- Ties the frame of a magnetic track module to its band, and carries six rollers that press on the band.
- Datum: the module's pivot axis, at the inboard face of its skin; x along the track, y away from the wall, z outward.
- Side plate at z 12, with M5 screws at y −42, x ±16.5, ±49.5, ±82.5.
- Roller pins, M8 with 13 of thread, at the same x and y, from z 64 outward.
- The band's inner face runs at y −54. Studs stand on it at z 55, every 35: neck 7, head 13 wide and 1.5 thick, its underside 5.4 above the band.
- The band must be free to sag 3 over a weld seam before the studs hold it.
- Wheels at x ±140 reach a radius of 57.5.
- A shoe lets go of the wall at 245 N, which its stud passes on.
- Wet, gritty, always sliding. 160 a year.

The studs call for a T-slot: an 8 mm gap for the necks and a room of 14 x 5 mm for the heads. The lips are 1.8 mm thick and lie 0.4 mm above the band, so a stud can drop 3.2 mm before it is caught.

- One stud puts 122 N on each lip. Even at the lip's edge, 3 mm out, and over 10 mm of length, that is 122 x 3 / (10 x 1.8² / 6) = 68 MPa.
- At both ends the lips thin to 0.8 mm and the gap flares to 11 mm, so that arriving heads find their way in.
- The lips reach to x ±112, but the body above slopes back to ±92, clear of the wheels.
- The rollers' M8 threads pass just above the slot's room.
- Five windows between the screws take out weight.

It is milled from 6061-T6 and hard anodised, because the studs rub on it all the time.

The part in FreeCAD (millimetres):

```python
"""Track guide. Carries the rollers. The band's studs run in its T-slot, so that the frame hangs on all the shoes under it; the slot is deep enough for the band to drape, and for the shoes to peel off in turn.
At each end the lips run out as two ramps, and the slot flares."""

import FreeCAD as App
import Part
from FreeCAD import Vector

PITCH = {3: 0.5, 4: 0.7, 5: 0.8, 6: 1.0, 8: 1.25, 10: 1.5, 12: 1.75, 16: 2.0}
TRACK_MID = 55
WHEEL_D = 108
SKIN_T, PLATE_T = 2, 10
PLATE_Z = SKIN_T + PLATE_T
ROLLER_D = 24
ROLLER_PITCH = 33
ROLLER_THREAD_L = 13
ROLLER_Y = (WHEEL_D - ROLLER_D) / 2
ROLLER_XS = [ROLLER_PITCH * (k - 2.5) for k in range(6)]
GUIDE_Z, GUIDE_Y, GUIDE_H, GUIDE_ENDS, GUIDE_TIP = 64, -53.6, 17.6, (112, 98, 92), 0.8  # ends: the tip, the top of the ramp and the heel
SLOT_W, SLOT_MOUTH, SLOT_LIP, SLOT_ROOM_W, SLOT_ROOM_H = 8, 11, 1.8, 14, 5
UP, DOWN = Vector(0, 0, 1), Vector(0, 0, -1)


def prism(points, direction):
    return Part.Face(Part.makePolygon(points + points[:1])).extrude(direction)


def tapped(m, depth, position, direction):
    """A blind thread, drilled three pitches deeper."""
    pitch = PITCH[m]
    thread = Part.makeCylinder(m / 2, depth, position, direction)
    drill = Part.makeCylinder(round(m - pitch + 0.001, 1) / 2, depth + 3 * pitch, position, direction)
    return thread.fuse(drill)


(tip, ramp, heel), top = GUIDE_ENDS, GUIDE_Y + GUIDE_H
end = [(tip, GUIDE_Y), (tip, GUIDE_Y + GUIDE_TIP), (ramp, GUIDE_Y + SLOT_LIP), (heel, top)]
flare = [(-tip, SLOT_MOUTH / 2), (-ramp, SLOT_W / 2), (ramp, SLOT_W / 2), (tip, SLOT_MOUTH / 2)]

side = end + [(-x, y) for x, y in end[::-1]]
part = prism([Vector(x, y, PLATE_Z) for x, y in side], Vector(0, 0, GUIDE_Z - PLATE_Z))
part = part.makeFillet(8.5, [e for e in part.Edges if abs(abs(e.CenterOfMass.x) - ramp) < 0.1])

mouth = [(x, TRACK_MID - z) for x, z in flare] + [(x, TRACK_MID + z) for x, z in flare[::-1]]
part = part.cut(prism([Vector(x, GUIDE_Y, z) for x, z in mouth], Vector(0, SLOT_LIP, 0)))
part = part.cut(Part.makeBox(2 * tip, SLOT_ROOM_H, SLOT_ROOM_W,
                             Vector(-tip, GUIDE_Y + SLOT_LIP, TRACK_MID - SLOT_ROOM_W / 2)))

window_w, window_h = ROLLER_PITCH - 10, 26
for x in ROLLER_XS[:-1]:
    window = Part.makeBox(window_w, GUIDE_H, window_h,
                          Vector(x + (ROLLER_PITCH - window_w) / 2, GUIDE_Y, 30 - window_h / 2))
    window = window.makeFillet(5.5, [e for e in window.Edges if e.BoundBox.YLength > 1])
    part = part.cut(window)

for x in ROLLER_XS:
    part = part.cut(tapped(8, ROLLER_THREAD_L + 2, Vector(x, -ROLLER_Y, GUIDE_Z), DOWN))
    part = part.cut(tapped(5, 12, Vector(x, -ROLLER_Y, PLATE_Z), UP))

result = part.removeSplitter()
Part.show(result)
```
